Inside an exoskeleton's joint drive, this part holds the gear's fixed toothed ring and passes its reaction, 92 N m at peak, to the upper arm. Heights count from the outer face of the output bearing's outer ring (58 to 65 mm across where it can be pressed). The arm's 65 H7 bore goes on to height 2 and ends in a face 92 mm across. Through it come six M4 screws on an 80 mm circle, at 0, 72, 108, 180, 252 and 288 degrees, to height 10, and at 90 degrees a 4 mm pin that stands out 5 mm. The toothed ring, 70 h7 and 7.5 thick, seats at 23.3 with twelve M3 screws on 62 mm from 0 degrees, which reach 6.8 mm past that face; a 3 mm pin at 15 degrees clocks it. A 70 x 1.5 O-ring round it seals against a 76 mm flange at 28.7. A 51 mm cup turns inside, in grease. 120 a year.

Two seats have to run true to each other, so this is a turned piece in 7075, drilled and milled afterwards.

A 64.98 mm spigot enters the arm's bore. The flange behind it stays 0.3 mm off the arm, so the M4 screws press the spigot on the bearing ring. Friction there gives 6 x 4 kN x 0.15 x 30.5 mm = 110 N m, more than the peak. The flange is 88 mm across and 8.2 thick, threaded right through, so the screws have 7.7 mm of thread. Its slot for the 4 mm pin is radial: the pin only clocks, and the spigot centres. Four flats between the screws take off mass.

The bore narrows from 58 to 54 mm, which leaves 1.5 mm round the cup. At the far end a 70 mm recess, 4.2 deep, centres the toothed ring. Round its mouth a 1 mm step of 74.2 mm keeps the O-ring in place. The waist is 68 mm, which still leaves 1.5 mm outside the M3 threads.

CAD program (CadQuery, mm):

```python
"""Gear housing. The outer face of the bearing's outer ring, from which the brief counts heights, lies at z = 25."""

import math
import cadquery as cq

PITCH = {2.5: 0.45, 3: 0.5, 4: 0.7, 5: 0.8, 6: 1, 8: 1.25}
CORE = {2.5: 2.05, 3: 2.5, 4: 3.3, 5: 4.2, 6: 5, 8: 6.8}
LEAD_IN = 0.5
DOWEL_PRESS = 2.98
RING_DOWEL_L = 10
RING_DOWEL_SLIP = 4.02
DOWEL_SLOT = 0.5  # a dowel that only clocks a part stands in a radial slot, so much longer than wide
ARM_T = 10
STEP = ARM_T + 1  # the input arm lies so much further out than the output arm
RING_Z = 27
RING_PCD = 80
RING_SCREW_AT = (0, 72, 108, 180, 252, 288)
RING_DOWEL_AT = 90
SEAL_OD = 58
SEAL_W = 4
BEARING_OD = 65
BEARING_W = 10
BEARING_Z = STEP + SEAL_W
SPLINE_D = 70
SPLINE_PCD = 62
SPLINE_SCREWS = 12
CUP_Z = RING_Z
CUP_L = 21.3
SPLINE_Z = CUP_Z + CUP_L
HOUSING_FLANGE_D, HOUSING_FLANGE_Z, HOUSING_D, HOUSING_BORE, SPLINE_THREAD = 88, 35.5, 76, 54, 8
HOUSING_FLAT, HOUSING_FLAT_AT = 36.5, (36, 144, 216, 324)  # lighten the flange between its screws
WAIST_D, WAIST_TOP, CLOCK_AT, CLOCK_L = 68, 46, 15, 20  # of the housing; the pin that clocks spline, motor flange and can
O_RING_GROOVE_D = 74.2
O_RING_Z = 52.5
CAN_FLANGE_Z = 61.5


def polar(radius, angle):
    return radius * math.cos(math.radians(angle)), radius * math.sin(math.radians(angle))


def circle_of(diameter, angles):
    return [polar(diameter / 2, a) for a in angles]


def evenly(count, start=0):
    return [start + 360 * k / count for k in range(count)]


RING_SCREWS = circle_of(RING_PCD, RING_SCREW_AT)
RING_DOWEL = polar(RING_PCD / 2, RING_DOWEL_AT)
CLOCK_PIN = circle_of(SPLINE_PCD, [CLOCK_AT])
SPLINE_SCREW_AT = circle_of(SPLINE_PCD, evenly(SPLINE_SCREWS))


def drill_depth(size, thread):
    return thread + 3 * PITCH[size]


def broken(corners):
    """A turned section from (diameter, z) or (diameter, z, chamfer) corners, as (radius, z) points."""
    points = [cq.Vector(c[0] / 2, c[1]) for c in corners]
    section = []
    for k, (corner, point) in enumerate(zip(corners, points)):
        if len(corner) == 3:
            section += [point + (other - point).normalized() * corner[2] for other in (points[k - 1], points[(k + 1) % len(points)])]
        else:
            section.append(point)
    return [(p.x, p.y) for p in section]


SLIP = 0.02  # taken off a pilot or shaft that slides into a seat
BEARING_TOP = BEARING_Z + BEARING_W
DRAW = 0.3  # left open at a flange, so that its screws press the bearing's ring even at its least width
HOUSING_FACE = RING_Z + DRAW
CLOCK_Z = CAN_FLANGE_Z - CLOCK_L
RING_DOWEL_ROOM = RING_DOWEL_L / 2 + 0.5
HOUSING = [(SEAL_OD, BEARING_TOP), (BEARING_OD - SLIP, BEARING_TOP, LEAD_IN), (BEARING_OD - SLIP, HOUSING_FACE), (HOUSING_FLANGE_D, HOUSING_FACE, LEAD_IN), (HOUSING_FLANGE_D, HOUSING_FLANGE_Z, LEAD_IN),
           (WAIST_D, HOUSING_FLANGE_Z), (WAIST_D, WAIST_TOP), (HOUSING_D, WAIST_TOP),
           (HOUSING_D, O_RING_Z + 1), (O_RING_GROOVE_D, O_RING_Z + 1), (O_RING_GROOVE_D, O_RING_Z), (SPLINE_D, O_RING_Z, 0.3), (SPLINE_D, SPLINE_Z), (HOUSING_BORE, SPLINE_Z, 0.3),
           (HOUSING_BORE, HOUSING_FLANGE_Z + 3), (SEAL_OD, HOUSING_FLANGE_Z + 1)]

housing = cq.Workplane("XZ").polyline(broken(HOUSING)).close().revolve(360, (0, 0), (0, 1))

housing = (
    housing.copyWorkplane(cq.Workplane("XY", origin=(0, 0, HOUSING_FLANGE_Z)))
    .pushPoints(RING_SCREWS)
    .hole(4)
)

dowel_slot = (
    cq.Workplane("XY", origin=(0, 0, HOUSING_FACE))
    .pushPoints([RING_DOWEL])
    .slot2D(DOWEL_SLOT + RING_DOWEL_SLIP, RING_DOWEL_SLIP, RING_DOWEL_AT)
    .extrude(RING_DOWEL_ROOM)
)
housing = housing.cut(dowel_slot)

flat = (
    cq.Workplane("XY")
    .box(ARM_T, HOUSING_FLANGE_D, ARM_T, centered=(False, True, False))
    .translate((HOUSING_FLAT, 0, RING_Z))
)
for angle in HOUSING_FLAT_AT:
    housing = housing.cut(flat.rotate((0, 0, 0), (0, 0, 1), angle))

# a blind thread and the tapping drill's hole under it, for each screw of the spline
spline_seat = cq.Workplane("XY", origin=(0, 0, SPLINE_Z))
housing = housing.copyWorkplane(spline_seat).pushPoints(SPLINE_SCREW_AT).hole(3, SPLINE_THREAD)
housing = housing.copyWorkplane(spline_seat).pushPoints(SPLINE_SCREW_AT).hole(CORE[3], drill_depth(3, SPLINE_THREAD))
housing = housing.copyWorkplane(spline_seat).pushPoints(CLOCK_PIN).hole(DOWEL_PRESS, SPLINE_Z - CLOCK_Z)

result = housing
```
